- Takes the torque of a small DC motor to the first wheel of a gear train.
- Datum: the motor's mounting face, heights along its shaft in mm.
- Shaft: 1.5 h6, ending at 3.9. The motor's nose ends at 1.2.
- Mating wheel: 48 teeth, module 0.3, 20 degrees, profile shift -0.45, on an axis 8.55 away, its face from 2.65 to 3.65. The ratio is 5.33 : 1.
- The pinion turns inside a plastic cavity 4.0 across that closes at 4.3.
- Torque at stall: 9.3 mN m, either way. Speed: 13,000 rpm at 4.8 V, more at 7.4 V.
- Greased, inside a sealed case.
- 100,000 a year.

The ratio against 48 teeth fixes nine teeth, and at module 0.3 so small a gear has little metal round its shaft. A profile shift of +0.45 answers the wheel's -0.45, keeps the centres at 8.55 and thickens the tooth feet. It also lifts the root circle to 2.22 mm, which leaves 0.37 mm of wall over the bore; without the shift it would be 0.23.

The tooth load is light, 9.3 mN m / 1.35 mm = 7 N, so brass is strong enough, and it turns and hobs fast. The blank is turned from bar, its bore sized with a round broach to 1.485 H6 for a press fit on the shaft, and the teeth hobbed.

The wheel needs only 1 mm of face. The pinion is 2.3 mm long because the rest of its length grips the shaft. A cone at one end of the bore starts the shaft straight. At 3.5 mm outside it clears the cavity by 0.25 all round.

The model, in CadQuery:

```python
"""Motor pinion, upside down: z = 0 is its outer end, flush with the shaft's end at 3.9 from the mounting face, and z runs toward the motor, where the bore's cone lies."""

from math import acos, cos, pi, radians, sin, tan
import cadquery as cq

FAST_PLAY = 0.03
MOTOR_PINION = (0.3, 9, 0.45, 3.5, FAST_PLAY)
PRESSURE_ANGLE = 20
BORE_EDGE = 0.15
MOTOR_PINION_L = 2.3
MOTOR_SHAFT = 1.5
MOTOR_PINION_BORE = MOTOR_SHAFT - 0.015  # broached to H6 and pressed on the h6 shaft


def lead_in(d, z, way, size):
    """The cone that breaks the mouth of a bore at height z, which runs up (1) or down (-1) from there."""
    end = z + 2 * way * size
    return (
        cq.Workplane("XZ")
        .polyline([(0, z), (d / 2 + size, z), (d / 2 - size, end), (0, end)])
        .close()
        .revolve(360, (0, 0), (0, 1))
    )


def toothing(gear, length):
    """The teeth, a little over the outside diameter; the first tooth points along +X."""
    module, teeth, shift, outside, thinning = gear
    pitch, pressure = module * teeth / 2, radians(PRESSURE_ANGLE)
    base, root, tip = pitch * cos(pressure), pitch + module * (shift - 1.25), outside / 2 + 0.01
    thickness = module * (pi / 2 + 2 * shift * tan(pressure)) - thinning

    def polar(r, a):
        return r * cos(a), r * sin(a)

    def flank(r, side, tooth):
        roll = acos(min(base / r, 1))
        half = thickness / (2 * pitch) + tan(pressure) - pressure - tan(roll) + roll
        return polar(r, 2 * pi * tooth / teeth + side * half)

    start = max(base, root + 0.35 * module)
    middle = (start + tip) / 2
    profile = cq.Workplane("XY").moveTo(*flank(start, -1, 0))
    for k in range(teeth):
        profile = (
            profile.threePointArc(flank(middle, -1, k), flank(tip, -1, k))
            .threePointArc(polar(tip, 2 * pi * k / teeth), flank(tip, 1, k))
            .threePointArc(flank(middle, 1, k), flank(start, 1, k))
            .threePointArc(polar(root, (2 * k + 1) * pi / teeth), flank(start, -1, k + 1))
        )
    return profile.close().extrude(length)


gear = MOTOR_PINION
bore = MOTOR_PINION_BORE
thickness = MOTOR_PINION_L

result = (
    cq.Workplane("XY")
    .circle(gear[3] / 2)
    .circle(bore / 2)
    .extrude(thickness)
    .intersect(toothing(gear, thickness))
    .cut(lead_in(bore, thickness, -1, BORE_EDGE))
)
```
